The harvester's battery sits in an open-topped box that rides up the palm in sun and showers. Design its cover. It must close on a gasket, find its place by itself, and stop the pack from lifting when the machine is carried on its side.

Datum: the middle of the box in plan, with z = 0 at its rim.

- The box is 58 × 150 mm outside with 3 mm corners and 2.5 mm walls.
- M3 threaded inserts, 6 mm deep, lie at x = ±23.5, y = ±69.5. Their posts fill the corners of the box beyond y = ±65.
- The gasket is EPDM rubber, 1 mm thick with an opening of 53 × 130 mm, and is squeezed to 0.8 mm.
- The pack is 38 × 57 mm in plan, centred on x = 3, y = -34. Its top is at z = -10, and it weighs 0.31 kg.

Leave the pack less than 1 mm of lift. We build ten a year.

At ten a year I print it in PA12. Lip, ribs and screw seats then come in one piece without a tool.

The plate covers the box's full 58 × 150 mm and is 4 mm thick, with its top edge rounded by 2.2 mm. Six screws sit in counterbores 2 mm deep, which leaves 2 mm of plate and a 0.8 mm ring under each head. An M3 × 8 then reaches about 5 mm into the insert.

A lip 3 mm deep and 2 mm thick finds the box. It is 52.4 mm wide in a 53 mm opening, and 129 mm long, so it passes between the corner posts. A gap in each side, from y = 0 to 10, clears the middle posts.

The pack ends well below the rim, so two ribs reach down to it, 30 mm long and 30 mm apart. They are 10.5 mm deep from the lid's underside at z = 0.8 and end at z = -9.7, which leaves the pack 0.3 mm of lift. They do not press on it when the lid is shut.

Screws at the corners alone would be 139 mm apart along the sides, and the lid is too limp for that. Even soft sponge pushes back with about 0.05 MPa, which is 0.25 N per mm of length on the two 2.5 mm walls. With 1700 MPa for PA12 and 460 mm⁴ for plate and lip, that would bow the lid by 5 × 0.25 × 139⁴ / (384 × 1700 × 460) = 1.6 mm, against a squeeze of 0.2 mm. The gasket would then lie loose mid-side and let showers in. So a middle pair of screws, at x = ±23.5, y = 5, cuts the longest span to 74.5 mm. That bows by 5 × 0.25 × 74.5⁴ / (384 × 1700 × 460) = 0.13 mm at most, and the gasket stays squeezed.

The middle pair is off centre so that the lid fits only one way round. Turned end for end, its ribs would miss the pack and leave it 10.8 mm of lift.

Sponge alone does not stop the screws at 0.8 mm, and 0.3 mm further the ribs would press on the pack. So a ring 0.8 mm high and 6 mm across stands under the lid round each of the six screw holes, and lands on the post.

Two neighbours must suit. I ask the box's designer for two more M3 inserts at x = ±23.5, y = 5, each in a post 9 mm square that joins the wall and ends level with the rim. I ask the gasket's designer for soft closed-cell EPDM sponge, with a tab 9 mm wide over each middle post and a 6.5 mm hole at each of the six screws.

The model, in CadQuery:

```python
"""Battery lid. Here z = 0 is its underside, 0.8 mm above the box's rim."""

import cadquery as cq

CLEAR = {3: 3.4, 4: 4.5, 5: 5.5, 6: 6.6}  # ISO 273 medium
BOX_W = 58
BOX_L = 150
BOX_H = 84
BOX_WALL = 2.5
BOX_FLOOR = 4
LID_T = 4
MID_SCREW_Y = 5  # off centre, so that the lid fits only one way round
LID_SCREWS = [(x, y) for x in (-23.5, 23.5) for y in (-69.5, MID_SCREW_Y, 69.5)]
GASKET_GAP = 0.8
PACK_SIZE, PACK_Y = (38, 57, 70), -34  # 3S2P of 18650 cells

lid = (
    cq.Workplane("XY")
    .rect(BOX_W, BOX_L)
    .extrude(LID_T)
    .edges("|Z")
    .fillet(3)
    .faces(">Z")
    .edges()
    .fillet(2.2)
)

# a lip that locates it
lip = (
    cq.Workplane("XY")
    .rect(BOX_W - 2 * BOX_WALL - 0.6, BOX_L - 21)
    .extrude(-3)
    .edges("|Z")
    .fillet(2)
    .cut(cq.Workplane("XY").rect(BOX_W - 2 * BOX_WALL - 4.6, BOX_L - 25).extrude(-3))
    # gaps for the middle posts
    .cut(cq.Workplane("XY").center(0, MID_SCREW_Y).rect(BOX_W, 10).extrude(-3))
)

# ribs that keep the pack down
ribs = (
    cq.Workplane("XY", origin=(3, PACK_Y, 0))
    .pushPoints([(0, -15), (0, 15)])
    .rect(30, 2.5)
    .extrude(BOX_FLOOR + PACK_SIZE[2] + 0.3 - BOX_H - GASKET_GAP)
)

# rings that land on the posts and set the gasket's squeeze
rings = cq.Workplane("XY").pushPoints(LID_SCREWS).circle(3).extrude(-GASKET_GAP)

result = (
    lid.union(lip)
    .union(ribs)
    .union(rings)
    .faces(">Z")
    .workplane(origin=(0, 0, LID_T))
    .pushPoints(LID_SCREWS)
    .cboreHole(CLEAR[3], 2 * 3.1, 2)
)
```
